A treadle chain turns a shaft that raises a sewing machine's presser foot. Operators stamp on it, so something on that shaft must limit the turn to 9 degrees and take the blow.

The shaft's axis is the datum. The shaft is 7.94 mm thick, with a flat 0.4 mm deep on top and a 3 mm cross hole running front to back. A machined upright iron face stands 30 mm in front of the axis, from 10 mm above it to 32 mm below. As the foot rises, the shaft's front side turns upward. The stop must meet the face at rest and again after 9 degrees. It has 22 mm of room along the shaft.

Stamping gives 250 N on a 40 mm arm, which is 10 N·m. The yearly number is 300.

One block can stop both ways if its nose has two pads, one above the axis and one below. At rest the upper pad, 4 to 9.5 mm above the axis, lies flat on the iron face. The lower pad is cut back by 9 degrees, so it comes flat against the same face at the end of the swing.

The lower pad takes the stamping. I place it 18 to 24 mm below the axis, well down the face, because the force falls with distance: 10 N·m over 18 mm is 560 N.

The block is C45, 12.7 mm thick, milled and blackened. It has an 8 mm bore for the shaft. A 3 mm pin through block and shaft carries the torque, at about 1,260 N on each side or 180 MPa in shear. An M5 screw onto the shaft's flat takes out the play.

The model, in CadQuery:

```python
"""Lifter stop. Two pads on its nose meet the iron face, one at each end of the shaft's swing.

Drawn in the machine's coordinates: x runs along the shaft, y to the back, z up.
The shaft's axis lies at y = 76, z = 250, and the iron face at y = 46."""

import math
import cadquery as cq

DOWEL = 0.015


def polar(centre, r, angle):
    return centre[0] + r * math.cos(math.radians(angle)), centre[1] + r * math.sin(math.radians(angle))


BACK_PAD = 46
LIFTER = (76, 250)
LIFTER_STOP_X = -356
LIFTER_SWING = 9

reach = LIFTER[0] - BACK_PAD
lower = [polar(polar(LIFTER, reach, 180 + LIFTER_SWING), s, 270 + LIFTER_SWING) for s in (18, 24)]

part = (
    cq.Workplane("YZ", origin=(LIFTER_STOP_X - 6.35, 0, 0))
    .polyline([
        (BACK_PAD, LIFTER[1] + 9.5),
        (BACK_PAD, LIFTER[1] + 4),
        (BACK_PAD + 4, LIFTER[1] - 3),
        *lower,
        (LIFTER[0] + 8, LIFTER[1] - 9),
        (LIFTER[0] + 8, LIFTER[1] + 11),
        (BACK_PAD + 4, LIFTER[1] + 11),
    ])
    .close()
    .extrude(2 * 6.35)
)
for y, z, r in [
    (BACK_PAD + 4, LIFTER[1] - 3, 2),
    (LIFTER[0] + 8, LIFTER[1] - 9, 5),
    (LIFTER[0] + 8, LIFTER[1] + 11, 2),
]:
    part = part.edges(cq.NearestToPointSelector((LIFTER_STOP_X, y, z))).fillet(r)

# lifter shaft
shaft = cq.Workplane("YZ", origin=(-365, *LIFTER)).circle(8 / 2).extrude(20)
# stop screw, from the top into the shaft's bore
screw = cq.Workplane("XY", origin=(LIFTER_STOP_X, *LIFTER)).circle(5 / 2).extrude(12)
# dowel, from the back across the shaft
dowel = (
    cq.Workplane("XZ", origin=(LIFTER_STOP_X, LIFTER[0] + 8, LIFTER[1]))
    .circle((3 - DOWEL) / 2)
    .extrude(18)
)

result = part.cut(shaft).cut(screw).cut(dowel)
```
